A delivery robot carries its load basket on two upright posts, which stand on a 3 mm aluminium deck too thin to hold them. Design the reinforcement that goes under the deck. From the front axle, on the centreline, the posts stand 75 mm ahead and 85 mm behind. Each has an M10 thread in its foot and is screwed down onto a bolt that comes up from below. Someone leaning on the basket's rim with 250 N, 295 mm above the deck, puts 37 N m sideways on each post. Under the deck, nuts and cable openings leave free the space from 100 mm ahead to 190 mm behind the axle, and 100 mm to either side. Cables run 15 mm below the deck. One per robot, 100 a year.

Each post's 37 N m splits to both sides, 18.5 N m each, through a strip 48 mm wide less the 10 mm bolt hole. At 8 mm thick that strip sees 18,500 / 405 = 46 MPa. In the 3 mm deck alone it would see about 325 MPa, well beyond yield.

So the part is one 8 mm plate of 5052, 140 x 196 mm, laser-cut and welded to the deck. Its two holes are tapped M10, so the bolts stay put while the posts are screwed on from above. Between the posts little is loaded, and a 90 x 100 mm window takes out about 0.19 kg. One plate rather than two also keeps the posts' spacing true.

The part in CadQuery (millimetres):

```python
"""Post plate."""

import cadquery as cq

ROOF_HOLES = (-75, 85)
MAST_PLATE_T = 8


def oblong(x0, x1, y0, y1, radius):
    """A sketch of a rectangle between two corners, with all its corners rounded."""
    return (
        cq.Sketch()
        .push([((x0 + x1) / 2, (y0 + y1) / 2)])
        .rect(x1 - x0, y1 - y0)
        .reset()
        .vertices()
        .fillet(radius)
        .reset()
    )


radius = 6
thickness = MAST_PLATE_T
holes = [(0, y) for y in ROOF_HOLES]
plate = oblong(-70, 70, ROOF_HOLES[0] - 18, ROOF_HOLES[1] + 18, radius)
window = oblong(-45, 45, ROOF_HOLES[0] + 30, ROOF_HOLES[1] - 30, 15)

result = (
    cq.Workplane("XY")
    .placeSketch(plate)
    .extrude(thickness)
    .cut(cq.Workplane("XY").placeSketch(window).extrude(thickness))
    .cut(cq.Workplane("XY").pushPoints(holes).circle(10 / 2).extrude(thickness))
)
```
